Compressed air at 5.5 bar and two nitrogen lines at 0.5 bar enter a vacuum machine at the rear of its cabinet, and one plate per machine, 20 a year, holds their bulkhead unions and a spare fourth. It mounts on the rear face of a corner post 50 mm wide, which has two M6 threads on its centre line, 138 mm apart; from the lower thread, the space ends 25 mm to the outer side, 90 mm to the inner side, 169 mm above and 74 mm below. Each union has an M12 × 1 body that reaches 20 mm inside, a 19 mm hexagon outside and a 17 mm nut inside, and the loads are spanner torque and a tug on a 6 mm hose in room air.

Four unions have to sit where a spanner can reach both sides, and the post gets in the way of the nuts. I put them in one column 58 mm from the post's centre line. A 17 mm nut is 19.6 mm across its corners, so 58 − 25 − 9.8 = 23 mm stays free beside the post. The pitch of 45 mm leaves at least 23 mm between neighbouring 19 mm hexagons, however they are turned.

The plate is flat, 99 × 180 mm, and needs no fold because it lies directly on the post. It stops 8 mm short of the limits above and on the inner side. The union holes are 12.5 mm for the M12 bodies, and two 6.6 mm holes take the M6 screws.

It is cut by laser from 2 mm DC01, which needs no tooling for 20 a year, and powder-coated against rust.

The model, in build123d:

```python
"""Gas plate. It lies flat, with the machine's height along y and the outer side toward -x.

The lower M6 thread of the post is at x = -351, y = 549, and the face at z = 2 lies on the post.
"""

from functools import cache
from math import radians, sin, tan
from build123d import *

UP = (0, 0, 1)
RIGHT = (1, 0, 0)
CUT = Mode.SUBTRACT
CLEAR = {3: 3.4, 4: 4.5, 5: 5.5, 6: 6.6, 8: 9, 10: 11, 12: 13.5, 16: 17.5}
TUBE = 50
FRAME_LEFT = -376
CABINET_W = 813
CABINET_RIGHT = FRAME_LEFT + CABINET_W
POST_XS = (FRAME_LEFT + TUBE / 2, CABINET_RIGHT - TUBE / 2)
GAS_PLATE_XS, GAS_PLATE_ZS, GAS_SCREW_ZS = (-368, -269), (530, 710), (549, 687)
GAS_X, GAS_ZS, PLATE_T = -293, (549, 594, 639, 684), 2


def at(x=0, y=0, z=0, way=UP, turn=0):
    """A place whose z points along way and, where way is level, whose y points up; then turned about its z."""
    across = Vector(UP).cross(Vector(way))
    return Location(Plane((x, y, z), x_dir=across if across.length > 1e-9 else RIGHT, z_dir=way)) * Rot(0, 0, turn)


def grid(xs, ys, zs):
    return [(x, y, z) for x in xs for y in ys for z in zs]


def oblong(xs, ys, r=0):
    return [(xs[0], ys[0], r), (xs[1], ys[0], r), (xs[1], ys[1], r), (xs[0], ys[1], r)]


def outline(corners):
    """A sketch through corners (x, y) or (x, y, radius)."""
    stations = []
    for k, corner in enumerate(corners):
        here, r = Vector(corner[:2]), corner[2] if len(corner) > 2 else 0
        back, on = ((Vector(other[:2]) - here).normalized() for other in (corners[k - 1], corners[(k + 1) % len(corners)]))
        half = radians(back.get_angle(on)) / 2
        stations.append([here + back * (r / tan(half)), here + (back + on).normalized() * (r / sin(half) - r), here + on * (r / tan(half))] if r else [here])
    with BuildSketch() as sketch:
        with BuildLine():
            for before, station in zip(stations[-1:] + stations, stations):
                if (station[0] - before[-1]).length > 1e-6:
                    Line(before[-1], station[0])
                if len(station) == 3:
                    ThreePointArc(*station)
        make_face()
    return sketch.sketch


def prism(corners, depth, place=Location(), mode=Mode.ADD):
    extrude(place * outline(corners), amount=depth, dir=Plane(place).z_dir, mode=mode)


def block(xs, ys, zs, mode=Mode.ADD, r=0):
    prism(oblong(xs, ys, r), abs(zs[1] - zs[0]), Pos(0, 0, min(zs)), mode)


def rod(d, starts, length, way=UP, mode=Mode.ADD):
    with Locations(*[at(*start, way) for start in (starts if isinstance(starts, list) else [starts])]):
        Cylinder(d / 2, length, align=(Align.CENTER, Align.CENTER, Align.MIN), mode=mode)


def drill(d, starts, depth, way=UP):
    rod(d, starts, depth, way, CUT)


@cache
def make_gas_plate():
    with BuildPart() as piece:
        block(GAS_PLATE_XS, GAS_PLATE_ZS, (0, PLATE_T), r=5)
        drill(12.5, grid([GAS_X], GAS_ZS, [0]), PLATE_T)
        drill(CLEAR[6], grid(POST_XS[:1], GAS_SCREW_ZS, [0]), PLATE_T)
    return piece.part


result = make_gas_plate()
```
